A robot's gripper hangs beside the tool axis, and a valve needs the space next to the flange. We want one piece that ties them together. Datum: centre of the flange's face, z away from the robot.

- Flange, ISO 9409-1-100-6-M8: six M8 on 100 mm, the first at 30°; 8 mm dowel at x 50; centring ring of 63 mm, 4.8 mm proud.
- Gripper, on the far side: four M6 threads at x -130 and -104, y ±32.
- Valve, on the flange's side: two M4 at x -112, y ±18.
- Sensor bracket, on the edge facing -y: two M4 at x -86, z 8 and 22.
- Hose clip, on the edge facing +y: one M6 at x -94, z 17.

The gripper carries 15 kg at up to 2.5 g, centred at x -87. Splashes of water and oil; keep it light. 400 a year.

The load is small: 15 × 2.5 × 9.81 = 368 N, and it hangs only 25 mm outside the flange's rim. Screws and their heads decide the shape.

I mill it from 30 mm plate of 6061. The flange screws have 12 mm counterbores and 18 mm of metal under their heads, so nothing stands out on the gripper's side. The gripper's screws come from the other face, in 15 mm counterbores, and lie sunk beside the valve. The same 30 mm gives the edges room for the bracket's two threads.

In plan it is a 120 mm disc that runs through hollow curves into a tongue 90 mm wide, 140 mm from the centre to its end. The straight edges of the tongue take sensor bracket and clip.

A 63 mm recess, 5 mm deep, fits over the centring ring, and a reamed hole takes the dowel. The piece is tumbled and left bare, since 6061 stands the splashes.

CAD program (CadQuery, mm):

```python
"""Gripper adapter. The origin lies on the tool axis, 175 mm behind the flange's face: the brief's z 0 is z 175 here."""

import math
import cadquery as cq

FLANGE_L = 175
PITCH = {3: 0.5, 4: 0.7, 5: 0.8, 6: 1, 8: 1.25, 10: 1.5, 12: 1.75, 16: 2, 20: 2.5}
TAP_DRILL = {3: 2.5, 4: 3.3, 5: 4.2, 6: 5, 8: 6.8, 10: 8.5, 12: 10.2, 16: 14, 20: 17.5}
CLEAR = {3: 3.4, 4: 4.5, 5: 5.5, 6: 6.6, 8: 9, 10: 11, 12: 13.5, 16: 17.5, 20: 24}


def polar(r, angle, centre=(0, 0)):
    return centre[0] + r * math.cos(math.radians(angle)), centre[1] + r * math.sin(math.radians(angle))


def ring(r, count, first=0, centre=(0, 0)):
    return [polar(r, first + 360 * k / count, centre) for k in range(count)]


def grid(xs, ys):
    return [(x, y) for x in xs for y in ys]


def drilled(face, points, d, depth, drill, deep):
    """Cutters for blind holes: d wide to depth, then the drill's diameter to deep and its point."""
    section = [(0, 0), (d / 2, 0), (d / 2, -depth), (drill / 2, -depth), (drill / 2, -deep), (0, -deep - 0.3 * drill)]
    hole = cq.Workplane("XZ").polyline(section).close().revolve(360, (0, 0), (0, 1)).val()
    return face.pushPoints(points).eachpoint(lambda place: hole.moved(place), useLocalCoordinates=True)


def tapped(face, points, d, depth):
    return drilled(face, points, d, depth, TAP_DRILL[d], depth + 2 * PITCH[d])


TOOL_BOLTS, TOOL_DOWEL = ring(50, 6, 30), [polar(50, 0)]  # ISO 9409-1-100-6-M8
BRACKET_FEET = grid((-86,), (183, 197))

ADAPTER_FACE = FLANGE_L + 30
ADAPTER_HALF = 45
GRIPPER_X = -117
GRIPPER_BOLTS, VALVE_BOLTS = grid((GRIPPER_X - 13, GRIPPER_X + 13), (-32, 32)), grid((-112,), (-18, 18))

# The neck: a straight tangent to the disc, then a hollow arc into the side
hollow = (-75, ADAPTER_HALF + 60)
angle = math.degrees(math.atan2(hollow[1], hollow[0]) - math.acos((60 + 60) / math.hypot(*hollow)))
disc_x, disc_y = polar(60, angle)
neck_x, neck_y = polar(-60, angle, hollow)
mid_x, mid_y = polar(-60, (angle + 90) / 2, hollow)

piece = (
    cq.Workplane("XY", origin=(0, 0, FLANGE_L))
    .moveTo(disc_x, disc_y)
    .lineTo(neck_x, neck_y)
    .threePointArc((mid_x, mid_y), (-75, ADAPTER_HALF))
    .lineTo(-140, ADAPTER_HALF)
    .lineTo(-140, -ADAPTER_HALF)
    .lineTo(-75, -ADAPTER_HALF)
    .threePointArc((mid_x, -mid_y), (neck_x, -neck_y))
    .lineTo(disc_x, -disc_y)
    .threePointArc((60, 0), (disc_x, disc_y))
    .close()
    .extrude(ADAPTER_FACE - FLANGE_L)
    .edges("|Z").edges("<X").fillet(8)
)

# pilot, with its lead-in
piece = piece.faces("<Z").workplane(origin=(0, 0, 0)).circle(63 / 2).cutBlind(-5)
piece = piece.faces("<Z").edges("%CIRCLE").edges(cq.selectors.RadiusNthSelector(1)).chamfer(0.5)

# flange and gripper
piece = piece.faces(">Z").workplane(origin=(0, 0, 0)).pushPoints(TOOL_BOLTS).cboreHole(CLEAR[8], 14, 12)
piece = piece.faces("<Z").workplane(origin=(0, 0, 0)).pushPoints(GRIPPER_BOLTS).cboreHole(CLEAR[6], 11, 15)

# dowel, valve, sensor bracket and clip
flange_face = cq.Plane(origin=(0, 0, FLANGE_L), xDir=(1, 0, 0), normal=(0, 0, -1))
piece = (
    piece
    .cut(drilled(cq.Workplane(flange_face), TOOL_DOWEL, 8, 12, 8 - 0.2, 12 + 1))
    .cut(tapped(cq.Workplane(flange_face), VALVE_BOLTS, 4, 12))
    .cut(tapped(cq.Workplane("XZ", origin=(0, -ADAPTER_HALF, 0)), BRACKET_FEET, 4, 11))
    .cut(tapped(cq.Workplane("ZX", origin=(0, ADAPTER_HALF, 0)), [(192, -94)], 6, 8))
)

result = piece
```
